Needed: 1,500 covers a year for the right side of a saw's upper body. The cover keeps hands off the drive and comes off for belt changes. Take x outwards from the body's flat side, y from its middle (front negative) and z up from the foot of the cabinet's side.

- Below z = 480 the cabinet's side continues. Its outer surface is 37.6 mm out at that height and leans inwards by 3.5 degrees; the cover should carry on its line.
- The body's front and rear faces lie at y = ±197. From z = 490 to 520 each runs on past the flat side as an ear, out to x = 27, with an M5 thread at x = 16, z = 504.
- The body's side has M5 threads at y = ±150, z = 775.
- The table's underside is at z = 790.
- A 10 mm shaft comes out at y = −162, z = 607. Its handwheel's hub begins at x = 39.
- The workshop is dusty and unheated.

A shallow box open towards the body suits the job, as it can be pulled straight off once four screws and the handwheel are out. It is folded from 1.5 mm DC01 sheet, laser-cut and powder coated.

The main face starts at z = 480.5, half a millimetre above the cabinet's side, and keeps its 3.5 degree lean. At the shaft it is 30 mm out, which leaves 9 mm to the handwheel's hub. The shaft's hole is 15 mm, so the 10 mm shaft has 2.5 mm all round and the cover need not be set to it.

Front and rear flanges lap over the body's ears and take the lower screws. At z = 742 the sheet folds inwards to a flat lip against the body's side, which takes the two upper screws and ends 3 mm below the table. The flanges stop 6 mm below that fold, so the blank can be bent without a welded corner.

CAD program (OpenSCAD, mm):

```openscad
// Right cover.

$fn = 96;
eps = 0.01;

SHEET = 1.5;
BASE_Z = 25;
BASE_H = 480;
BODY_H = 310;
BODY_Z = BASE_Z + BASE_H;
SEAM = 195;
FACE = 197;
FLARE = 67;
LEAN = 3.5;
// screws: x and height in the flanges, y and height in the lip
COVER_LOW = [211, 24];
COVER_HIGH = [150, 295];
TABLE_H = 35;
TOP = BODY_Z + BODY_H + TABLE_H;
TILT_Y = -162;
TILT_Z = 632;

function unit(v) = v / norm(v);
function left(v) = unit([-v[1], v[0]]);
function xy(c) = [c[0], c[1]];
function reach(z) = FLARE - z * tan(LEAN);

// The arc of radius r that rounds corner p between its neighbours a and b.
function fillet(a, p, b, r) =
    let (
        u = unit(a - p),
        v = unit(b - p),
        half = acos(u * v) / 2,
        centre = p + unit(u + v) * r / sin(half),
        start = p + u * r / tan(half) - centre,
        from = atan2(start[1], start[0]),
        sweep = sign(cross(p - a, b - p)) * (180 - 2 * half),
        steps = ceil($fn * abs(sweep) / 360)
    )
    [for (i = [0:steps]) centre + r * [cos(from + sweep * i / steps), sin(from + sweep * i / steps)]];

// A polygon; the third number rounds that corner.
module outline(corners) {
    n = len(corners);
    polygon([
        for (i = [0:n - 1])
            let (p = xy(corners[i]), r = corners[i][2])
            each r > 0
                ? fillet(xy(corners[(i + n - 1) % n]), p, xy(corners[(i + 1) % n]), r)
                : [p]
    ]);
}

// The section of a sheet that lies to the left of a line; the inner radius is one thickness.
module bent(t, points) {
    last = len(points) - 1;
    lefts = [for (i = [0:last - 1]) left(points[i + 1] - points[i])];
    before = [for (i = [0:last]) lefts[max(i - 1, 0)]];
    after = [for (i = [0:last]) lefts[min(i, last - 1)]];
    turns = [for (i = [0:last]) i == 0 || i == last ? 0 : cross(before[i], after[i])];

    near = [
        for (i = [0:last])
            [points[i][0], points[i][1], turns[i] == 0 ? 0 : turns[i] > 0 ? 2 * t : t]
    ];
    far = [
        for (i = [last:-1:0])
            let (q = points[i] + (before[i] + after[i]) * t / (1 + before[i] * after[i]))
            [q[0], q[1], turns[i] == 0 ? 0 : turns[i] > 0 ? t : 2 * t]
    ];
    outline(concat(near, far));
}

// The leaning sheet of a side with its front and rear flange.
module leaning_side(inner, z0, z1) {
    out = FACE + SHEET;
    intersection() {
        translate([FLARE, 0, 0])
            rotate([0, -LEAN, 0])
                linear_extrude(TOP)
                    bent(SHEET, [[-80, -out], [0, -out], [0, out], [-80, out]]);
        translate([inner, -(out + 1), z0])
            cube([80 - inner, 2 * (out + 1), z1 - z0]);
    }
}

module left_cover() {
    shoulder = BASE_H + 262;
    width = 2 * (FACE - 2 * SHEET);

    difference() {
        union() {
            leaning_side(0, BASE_H + 0.5, shoulder - 6);

            // top
            translate([0, width / 2, 0])
                rotate([90, 0, 0])
                    linear_extrude(width)
                        bent(SHEET, [
                            [reach(shoulder - 30), shoulder - 30],
                            [reach(shoulder), shoulder],
                            [SHEET, shoulder + 20],
                            [SHEET, BASE_H + BODY_H - 3]
                        ]);
        }

        // flange holes
        translate([COVER_LOW[0] - SEAM, 1.5 * FACE, BASE_H + COVER_LOW[1]])
            rotate([90, 0, 0])
                cylinder(d = 5.5, h = 3 * FACE);

        // lip holes
        for (s = [-1, 1])
            translate([-eps, s * COVER_HIGH[0], BASE_H + COVER_HIGH[1]])
                rotate([0, 90, 0])
                    cylinder(d = 5.5, h = SHEET + 2 * eps);
    }
}

module tilt_hole() {
    translate([reach(TILT_Z - BASE_Z) - 5, TILT_Y, TILT_Z - BASE_Z])
        rotate([0, 90 - LEAN, 0])
            cylinder(d = 15, h = 10);
}

difference() {
    left_cover();
    tilt_hole();
}
```
